- 6,000 a year, two for each cutting tractor.
- Holds a small caster wheel under a vertical stem, and lets it steer itself when the machine is pushed over a plate.
- Datum: swivel axis, at the underside of the stem's collar.
- Stem: collar 18 mm across, with an 8 mm spigot below it that is riveted over. The rivet's head is 11 mm across and 1.2 mm high.
- Wheel: 45 mm across, 15 mm wide at the rims, 16.6 mm over its hub. Between the rims is a groove for the rail, 8.8 mm wide and 40 mm across at its floor, with 1 mm chamfers at its edges. Its axis lies 26.5 mm below the datum.
- Wheel axle: an M6 bolt through a spacer 17 mm long, which is clamped between the fork's sides.
- Load: 70 N upward at the wheel, half the tractor's weight.
- Workshop air, iron dust, sparks.

A bent U of 2 mm sheet does the whole job in one piece: laser-cut, folded twice, tumbled and zinc-plated. Each leg carries 35 N on a 6.2 mm hole, so the bearing pressure is 35 / (6.2 x 2) = 2.8 MPa. Strength does not set the thickness.

- The legs stand 17 mm apart inside. The bolt clamps them on the spacer, and the hub keeps 0.4 mm of play.
- The bolt hole sits 11 mm behind the swivel axis. This trail swings the wheel round behind the stem. It also moves the wheel's highest point away from the rivet, leaving about 3 mm under its head.
- The inside bend radius is 2 mm. It ends 4 mm below the top, level with the top of the wheel, so the rims do not rub in the corners.
- The legs slant back from a 26 mm crown to the bolt, with rounded corners.

CAD program (OpenSCAD, mm):

```openscad
// Caster fork.

$fn = 96;

eps = 0.01;
FOOT_T = 6;
RIB_H = 8;
RAIL_TOP = FOOT_T + RIB_H;
RIM = 62;
CASTER_TREAD = 40;
TRAIL = 11;
CASTER_Z = RAIL_TOP + CASTER_TREAD / 2;
STEM_COLLAR = 1.5;
RIVET_D = 8;
FORK_T = 2;
FORK_GAP = 17;
FORK_CROWN = 26;
FORK_EYE = 9;
FORK_BEND = 2;
FORK_DROP = RIM - STEM_COLLAR - CASTER_Z;
CASTER_BOLT = 6.2;

function unit(v) = v / norm(v);

// The points of an arc of radius r that rounds corner p between its neighbours a and b.
function arc(a, p, b, r) =
    let (
        u = unit(a - p),
        v = unit(b - p),
        half = acos(u * v) / 2,
        centre = p + unit(u + v) * r / sin(half),
        from = p + u * r / tan(half) - centre,
        to = p + v * r / tan(half) - centre,
        start = atan2(from[1], from[0]),
        sweep = atan2(cross(from, to), from * to),
        steps = ceil($fn * abs(sweep) / 360)
    )
    [for (i = [0:steps]) centre + r * [cos(start + sweep * i / steps), sin(start + sweep * i / steps)]];

// A polygon through corners [u, v] or [u, v, radius].
module outline(corners) {
    n = len(corners);
    points = [for (c = corners) [c[0], c[1]]];
    polygon([
        for (i = [0:n - 1])
            each len(corners[i]) > 2
                ? arc(points[(i + n - 1) % n], points[i], points[(i + 1) % n], corners[i][2])
                : [points[i]]
    ]);
}

// The web and both bends of a sheet U that opens downward; its top lies at z = 0.
module channel(half_span, thickness, radius, width, depth) {
    inner = half_span - thickness;
    rotate([90, 0, 90])
        linear_extrude(width, center = true)
            outline([
                [-half_span, -depth],
                [-half_span, 0, radius + thickness],
                [half_span, 0, radius + thickness],
                [half_span, -depth],
                [inner, -depth],
                [inner, -thickness, radius],
                [-inner, -thickness, radius],
                [-inner, -depth]
            ]);
}

FORK_ROOT = FORK_T + FORK_BEND + 1;
// The top of the leg reaches eps into the channel.
FORK_LEG = [
    [-FORK_CROWN / 2, -FORK_ROOT + eps],
    [-FORK_CROWN / 2, -14, 10],
    [TRAIL - 2, -FORK_DROP - FORK_EYE - 2, 8],
    [TRAIL + FORK_EYE + 2, -FORK_DROP - 4, 8],
    [FORK_CROWN / 2, -FORK_ROOT],
    [FORK_CROWN / 2, -FORK_ROOT + eps]
];

module fork() {
    difference() {
        union() {
            channel(FORK_GAP / 2 + FORK_T, FORK_T, FORK_BEND, FORK_CROWN, FORK_ROOT);
            for (side = [-1, 1])
                translate([0, side * (FORK_GAP + FORK_T) / 2, 0])
                    rotate([90, 0, 0])
                        linear_extrude(FORK_T, center = true)
                            outline(FORK_LEG);
        }
        // caster bolt
        translate([TRAIL, 0, -FORK_DROP])
            rotate([90, 0, 0])
                cylinder(d = CASTER_BOLT, h = FORK_GAP + 2 * FORK_T + 2, center = true);
        // stem rivet
        translate([0, 0, -FORK_T - 1])
            cylinder(d = RIVET_D, h = FORK_T + 2);
    }
}

fork();
```
